Please draw the front cap of a thruster's pod. It smooths the inflow and clamps the front guard's collar and a lid onto the motor base behind. Dealers take it off for service with a cross-head screwdriver.

Datum: the front face of the guard's collar, forward positive. The collar is 39.9 mm outside and 35.6 mm inside. At 90° two prongs on its inner wall leave a slot 1.7 mm wide, meant to set the cap's angle. M3 threads start 9 mm behind the datum at radius 15.5, at 0 and 180°, and are 4 mm deep. The screws are pan heads, M3 × 16, head 5.6 × 2.4 mm. A 4.9 mm shaft ends 0.2 mm ahead of the datum and turns.

Sea water must reach the shaft's bush through this area, and air must get out. Stay within 30 mm of length. 4,000 a year.

A hollow ogive suits the inflow and clears the turning shaft. I mould it in PC-ABS from a polished cavity, 22.5 mm long, with 2.2 mm walls. Its base matches the collar's 39.9 mm outside.

The screws fix the floor of their pockets. With 9 mm from the datum to the threads and 4 mm of thread, a 16 mm screw needs its head 3 mm ahead of the datum. The pockets are 6.4 mm wide for the 5.6 mm heads, and towers inside carry them.

Six ribs reach 2 mm into the collar and centre the cap with 0.25 mm of radial clearance. They are 1.2 mm thick, and with the one at 90° in the slot between the prongs, the screw holes line up. The slot alone doesn't ensure that, as any of the six ribs fits it: at four of the six angles the holes miss the threads by 60°. Whoever fits the cap must see both threads through the pockets before putting in the screws.

Four notches in the rim, 3 mm wide and 1 mm high, and a 3 mm hole through the tip let water in to the bush and air out. Two notches alone, at 60 and 300°, would lie about 9 mm below the shaft's axis with the screw at 0° at the bottom, and the bush would stay in air. With two more at 120 and 240°, however the level thruster is rolled, water can rise about 9 mm or more above the shaft's axis, and only a little air stays over it. With the thruster's nose up, a closed dome would keep about 9 cm³ of air above the notches; the hole lets it out.

CAD program (build123d, mm):

```python
"""Nose."""

import functools
import math
from build123d import *

DRAFT = 0.6
SLOPE = math.tan(math.radians(DRAFT))
WALL = 2.2
LEAD = 0.3
SLIP = 0.1
M3_CLEAR = 3.4
POD_R = 20
NOSE = (22.5, 7.5, 8.5)  # ogive: length, shoulder, bluntness
NOSE_SCREW_R = 15.5
NOSE_POCKET_D, NOSE_FLOOR, NOSE_POCKET_EDGE = 6.4, 3, 0.4
NOSE_RIBS, NOSE_LIP, NOSE_LIP_T, NOSE_PLAY = 6, 2, 1.2, 0.5  # pilot in the guard's collar
NOSE_VENT, NOSE_VENT_ANGLES = (3, 1), (60, 120, 240, 300)  # let water in to the front bush, and air out, however the thruster is rolled
NOSE_TIP_VENT = 3  # lets air out with the nose up
BOSS_D = 8


def station(z):
    return Plane.XY.offset(z)


def nose_screw_places():
    return PolarLocations(NOSE_SCREW_R, 2)


def nose_vent_places():
    return Locations(*[Rot(Z=angle) * Pos(POD_R, 0, 0) for angle in NOSE_VENT_ANGLES])


def turned(*points):
    """A body of revolution about z from (radius, z) corners; a third number rounds that corner."""
    with BuildPart(mode=Mode.PRIVATE) as body:
        with BuildSketch(Plane.XZ) as section:
            Polygon(*(point[:2] for point in points), align=None)
            for r, z, corner in (point for point in points if len(point) == 3):
                fillet(section.vertices().sort_by_distance((r, z, 0))[0], corner)
        revolve(axis=Axis.Z)
    return body.part


def dome(radius, z, shape, wall=0):
    """The curve of an ogive from (radius, z) to its tip; with wall, the curve of its inside."""
    length, shoulder, blunt = shape
    tip = z + length - math.copysign(wall, length)
    radius -= wall
    return Edge.make_bezier((radius, z), (radius - 2 * SLOPE * abs(shoulder), z + shoulder * (tip - z) / length), (blunt - wall / 2, tip), (0, tip))


@functools.cache
def make_nose():
    start, lip = (POD_R - SLIP / 2, 0), POD_R - WALL - NOSE_PLAY / 2
    tip = NOSE[0]
    with BuildPart() as nose:
        with BuildSketch(Plane.XZ):
            with BuildLine():
                add(dome(*start, NOSE))
                Polyline((0, tip), (0, 0), start)
            make_face()
        revolve(axis=Axis.Z)
        # Hollow, less the towers of the two screws
        with BuildPart(mode=Mode.PRIVATE) as room:
            with BuildSketch(Plane.XZ):
                with BuildLine():
                    add(dome(*start, NOSE, WALL))
                    Polyline((0, tip - WALL), (0, 0), (start[0] - WALL, 0))
                make_face()
            revolve(axis=Axis.Z)
            with BuildSketch():
                with nose_screw_places():
                    Circle(NOSE_POCKET_D / 2 + NOSE_LIP_T)
            extrude(amount=tip, taper=-DRAFT, mode=Mode.SUBTRACT)
        add(room.part, mode=Mode.SUBTRACT)
        # Ribs that pilot in the guard's collar, and the flooding notches
        with BuildPart(mode=Mode.PRIVATE) as rib:
            add(turned((lip - NOSE_LIP_T, -NOSE_LIP), (lip - LEAD, -NOSE_LIP), (lip, LEAD - NOSE_LIP), (lip, 0), (lip + NOSE_PLAY, 0), (lip + NOSE_PLAY, NOSE_LIP + 1),
                       (lip - NOSE_LIP_T - SLIP, NOSE[1] + 1)))
            with BuildSketch(station(-NOSE_LIP)):
                with Locations((lip, 0)):
                    Rectangle(2 * WALL, NOSE_LIP_T)
            extrude(amount=tip / 2, taper=-DRAFT, mode=Mode.INTERSECT)
        with PolarLocations(0, NOSE_RIBS, 90):
            add(rib.part)
        with nose_vent_places():
            Box(BOSS_D, NOSE_VENT[0], 2 * NOSE_VENT[1], mode=Mode.SUBTRACT)
        # Screw pockets
        with BuildSketch(station(NOSE_FLOOR)):
            with nose_screw_places():
                Circle(NOSE_POCKET_D / 2)
        extrude(amount=tip, taper=-DRAFT, mode=Mode.SUBTRACT)
        skin = nose.faces().sort_by(SortBy.AREA)[-1]
        fillet([edge for edge in skin.edges().filter_by(GeomType.BSPLINE) if edge.center().Z > NOSE_FLOOR], NOSE_POCKET_EDGE)
        with nose_screw_places():
            Hole(M3_CLEAR / 2, NOSE_FLOOR)
        # Air vent through the tip
        Hole(NOSE_TIP_VENT / 2)
    return nose.part


result = make_nose()
```
